Seal between a motor's rear bracket and its plastic encoder cover, to IP65. The shaft is the centre.

- The bracket's sealing face is flat. A round deck, 46 mm across, rises from it.
- The cover has a rebate for the seal. Its outline is a 43.5 mm square with corners cut 2.4 mm, and four arms 22.3 mm wide that reach 28.95 mm from the centre. Inner corners are R3.85 and arm corners R0.6.
- The cover presses on a ledge 1.05 mm wide along that outline.
- With the cover screwed down, 1.6 mm remains between rebate and bracket.
- The cover's screws lie outside the outline.
- Up to 100 °C, with oil mist outside. The cover is opened now and then for service.
- 100,000 a year.

The closed gap is fixed at 1.6 mm, so thickness sets the squeeze. A 2 mm sheet is pressed by 20%, enough to take up small errors in a moulded cover without bowing it.

Heat and oil together rule out the cheapest rubbers. FKM stands both and recovers well after the cover has been opened. The shape is flat, so it is cut from sheet with a steel-rule die and needs no rubber mould.

The outline follows the rebate with 0.1 mm to spare all round. The ledge presses on less than 1 mm of it, but a strip that narrow would twist and slip during assembly. I keep the strip at least about 2.4 mm wide. The inner opening is a 38.4 mm square joined with a 46.2 mm circle. The circle fits round the deck with 0.1 mm of play, so the gasket centres itself before the cover goes on.

The model, in FreeCAD:

```python
"""Cover gasket."""

import FreeCAD as App
import Part
from FreeCAD import Vector

DECK_D = 46
COVER_HALF = 29.8
POCKET_SIDE, POCKET_FLOOR, POCKET_R = 12, 22.6, 3
GASKET_T = 2
GASKET_INSET = 0.95
GASKET_W = 2.45


def uprights(shape):
    return [e for e in shape.Edges if e.BoundBox.ZLength > GASKET_T / 2]


def centred(size, radius=0):
    block = Part.makeBox(size[0], size[1], GASKET_T, Vector(-size[0] / 2, -size[1] / 2, 0))
    return block.makeFillet(radius, uprights(block)) if radius else block


def cross(inset, arm_r=0.6):
    """A square with four arms, drawn inset mm inside the cover's outer wall; the square's corners are chamfered."""
    arm, floor, half = POCKET_SIDE - inset, POCKET_FLOOR - inset, COVER_HALF - inset
    square = centred((2 * floor, 2 * floor))
    square = square.makeChamfer(2.9 - 0.58 * inset, uprights(square))
    arms = [centred((2 * arm, 2 * half)), centred((2 * half, 2 * arm))]
    section = square.multiFuse(arms).removeSplitter()

    inner = []
    for e in uprights(section):
        x, y = abs(e.CenterOfMass.x), abs(e.CenterOfMass.y)
        if abs(min(x, y) - arm) < 0.01 and max(x, y) < floor + 0.01:
            inner.append(e)
    section = section.makeFillet(POCKET_R + inset, inner)

    ends = [e for e in uprights(section)
            if max(abs(e.CenterOfMass.x), abs(e.CenterOfMass.y)) > half - 0.01]
    return section.makeFillet(arm_r, ends)


gasket = cross(GASKET_INSET)
opening = centred([2 * (POCKET_FLOOR - GASKET_INSET - GASKET_W)] * 2, 1.6)
deck = Part.makeCylinder(DECK_D / 2 + 0.1, GASKET_T)
# the cylinder's seam is turned into the corner of the square opening
deck = deck.rotated(Vector(0, 0, 0), Vector(0, 0, 1), 45)
gasket = gasket.cut(opening).cut(deck).removeSplitter()

result = gasket
Part.show(result)
```
